- Two of these stand on a steel plate and hang a log grapple from a crane pin.
- Pin: 24.8 mm diameter, axis 57 mm above the plate. It must turn and pull out by hand.
- The crane tip swings between the two ears, whose inner faces are 110 mm apart.
- The pin's 38 mm head bears on the outer face of one ear; a cross pin sits just outside the other, its near side 137 mm from the head.
- The plate offers a seat up to 88 mm long.
- Load: 24 kN on the pair with a snatched log. A skewed pull can put all of it on one ear.
- Mud, rain, little grease.
- 1,000 a year.

A skewed pull decides the size: one ear must carry 24 kN alone. With a 33 mm radius round a 25 mm hole, 12.7 mm plate leaves 41 × 12.7 = 521 mm² beside the pin, so the stress is 46 MPa. Pressure in the hole is 24,000 / (25 × 12.7) = 76 MPa. That leaves S355 a good reserve for a hole worn oval by a dry pin.

The foot has less. A sideways force at the pin bends the ear over 57 mm. With 24 kN on it as well, the 78 × 12.7 mm foot starts to yield at 12 kN sideways, which is a 24 kN pull skewed by 30°. If the crane can pull harder to the side than that, the ears need thicker plate, and the pin must grow with them.

Two ears and the gap make 135.4 mm, which leaves 1.6 mm of end play before the cross pin.

The sides run straight from the round head to a 78 mm foot. This spreads the weld and resists sideways pulls, yet stays on the seat. The outline is laser cut. The hole is drilled after welding, so that both ears line up, and zinc goes on last.

The model, in build123d:

```python
"""Upper ear. The origin lies on the pin's axis, in the ear's inner face; +Y points down to the plate."""

from math import asin, atan2, cos, hypot, sin
from build123d import *

T13 = 12.7
T19 = 19.05
CRANE_PIN_AT = 135
LINK_PLATE_AT = 59
EAR_BASE = 78
UPPER_EAR_R = 33
CRANE_HOLE_D = 25
ON_FLOOR = (Align.CENTER, Align.CENTER, Align.MIN)


def taut(circles, plane=Plane.XY):
    """An outline drawn taut round circles (x, y, radius), anticlockwise; radius 0 is a corner, a negative one a hollow."""
    spans = []
    for (ax, ay, ar), (bx, by, br) in zip(circles, circles[1:] + circles[:1]):
        way = atan2(by - ay, bx - ax) + asin((ar - br) / hypot(bx - ax, by - ay))
        out = Vector(sin(way), -cos(way))
        spans.append((Vector(ax, ay) + out * ar, Vector(bx, by) + out * br))
    with BuildSketch(plane) as outline:
        with BuildLine():
            for (start, end), (following, _) in zip(spans, spans[1:] + spans[:1]):
                Line(start, end)
                if (following - end).length > 1e-6:
                    TangentArc(end, following, tangent=end - start)
        make_face()
    return outline.sketch


radius = UPPER_EAR_R
reach = CRANE_PIN_AT - LINK_PLATE_AT - T19
hole = CRANE_HOLE_D

with BuildPart() as ear:
    extrude(taut([(0, 0, radius), (EAR_BASE / 2, reach, 0), (-EAR_BASE / 2, reach, 0)]), T13, dir=(0, 0, 1))
    Cylinder(hole / 2, T13, align=ON_FLOOR, mode=Mode.SUBTRACT)

result = ear.part
```
